In a hand strapping tensioner, this shaft winds up the strap. Positions y are in mm from the tool's mid-plane toward the open side.

- Turns in bushes of 20 mm bore (y −18.6 to −12.6 and −11.7 to −5.7) and 25 mm bore (y 6 to 18).
- Driven by a ratchet wheel with a hexagon bore 22 mm across flats, y −5.6 to 2.0.
- A 3.4 mm plate with a 25 mm bore turns on it between wheel and bush.
- Goes in from the open side; a circlip DIN 471 20 x 1.2 holds it outside the wall face at y −18.5.
- Takes strap 13 to 19 mm wide and 0.6 to 1.2 mm thick, slipped in sideways, from y 19 outward; nothing may pass y 49.
- 45 N m must give at least 3 kN in the strap on the first turn.
- Oiled occasionally; 4,000 a year.

Since 45 N m must pull 3 kN, the strap's mean radius can be 15 mm at most. A 26 mm drum with 1.2 mm strap gives 13.6 mm, and so 3.3 kN.

Two crossed slots, 2.5 mm wide and open at the end, offer the strap an entry every quarter turn and leave 24.5 mm clear before the end taper. They split the drum into four prongs about 6.5 mm thick. If one prong took the whole pull, 15 mm from its root, it would see roughly 50 N m / 64 mm³ = 780 MPa. That calls for 42CrMo4 hardened to 44 HRC.

Behind the drum's 28 mm collar the diameters fall: 25 mm journal, hexagon, 20 mm tail. Everything therefore slides on from one end, and collar and circlip share the end location. The tail carries no torque, so it is bored out to 16 mm to save mass. The bore runs on to y 4, under the hexagon, which does carry the torque: 2.9 mm of wall is left at the flats, and 45 N m / 1460 mm³ = 31 MPa of shear is little for this steel. It is turned, milled and sawn, then hardened; the journals are ground 0.1 mm under their bushes.

CAD program (CadQuery, mm):

```python
"""Windlass."""

import math
import cadquery as cq


def polar(r, angle, centre=(0, 0)):
    return centre[0] + r * math.cos(math.radians(angle)), centre[1] + r * math.sin(math.radians(angle))


PLAY = 0.1
CLIP_GROOVE = 19  # groove diameter
SIDE = 18.5  # half the width of the tool's body, whose wall face lies at y = -SIDE
TAIL_D, TAIL_BORE, TAIL_END, TAIL_DEEP = 20, 16, -22, 26
JOURNAL_D, HEX, COLLAR_D, DRUM_START = 25, 22, 28, 18.1
DRUM_D, DRUM_BORE, DRUM_END, DRUM_SLOT = 26, 13, 46.5, 2.5
CLIP_SLOT = 1.3
WHEEL_Y, HOOK_Y = -5.6, 2.1  # near faces
CUT_START = 19
POINT = 0.3


def hexagon(flats):
    return [polar(flats / math.sqrt(3), angle) for angle in range(30, 390, 60)]


def shaft(rows, inside=0):
    """A solid of revolution about y, from rows of (diameter, y) and the diameter of its bore."""
    points = [(d / 2, y) for d, y in [(inside, rows[0][1]), *rows, (inside, rows[-1][1])]]
    return cq.Workplane("XY").polyline(points).close().revolve(360, (0, 0, 0), (0, 1, 0))


def drilled(d, depth):
    """The room that a twist drill leaves, from the origin along +y."""
    return (
        cq.Workplane("XY")
        .polyline([(0, -1), (d / 2, -1), (d / 2, depth), (0, depth + POINT * d)])
        .close()
        .revolve(360, (0, 0, 0), (0, 1, 0))
    )


TAIL_FIT, JOURNAL_FIT, HEX_FIT, CLIP_Y = TAIL_D - PLAY, JOURNAL_D - PLAY, HEX - 0.15, -SIDE - 0.25
WINDLASS_ROWS = [(TAIL_FIT - 1, TAIL_END), (TAIL_FIT, TAIL_END + 0.5), (TAIL_FIT, WHEEL_Y + 0.2), (HEX + 2.5, WHEEL_Y + 1.5), (HEX + 2.5, HOOK_Y), (JOURNAL_FIT, HOOK_Y + 0.6),
                 (JOURNAL_FIT, DRUM_START), (COLLAR_D, DRUM_START), (COLLAR_D, CUT_START), (DRUM_D, CUT_START), (DRUM_D, DRUM_END - 3), (DRUM_D - 3, DRUM_END)]

clip_groove = shaft([(DRUM_D, CLIP_Y - CLIP_SLOT), (DRUM_D, CLIP_Y)], CLIP_GROOVE)
tail_bore = drilled(TAIL_BORE, TAIL_DEEP).translate((0, TAIL_END, 0))
drum_bore = (
    drilled(DRUM_BORE, DRUM_END - CUT_START)
    .rotate((0, 0, 0), (1, 0, 0), 180)
    .translate((0, DRUM_END, 0))
)
around_hex = (
    cq.Workplane("XZ", origin=(0, HOOK_Y, 0))
    .circle(DRUM_D)
    .polyline(hexagon(HEX_FIT))
    .close()
    .extrude(HOOK_Y - WHEEL_Y)
)
drum_slot = cq.Workplane("XY", origin=(0, CUT_START, 0)).box(
    2 * DRUM_D, DRUM_END - CUT_START, DRUM_SLOT, centered=(True, False, True)
)

windlass = (
    shaft(WINDLASS_ROWS)
    .cut(clip_groove)
    .cut(tail_bore)
    .cut(drum_bore)
    .cut(around_hex)
    .cut(drum_slot)
    .cut(drum_slot.rotate((0, 0, 0), (0, 1, 0), 90))
)

result = windlass
```
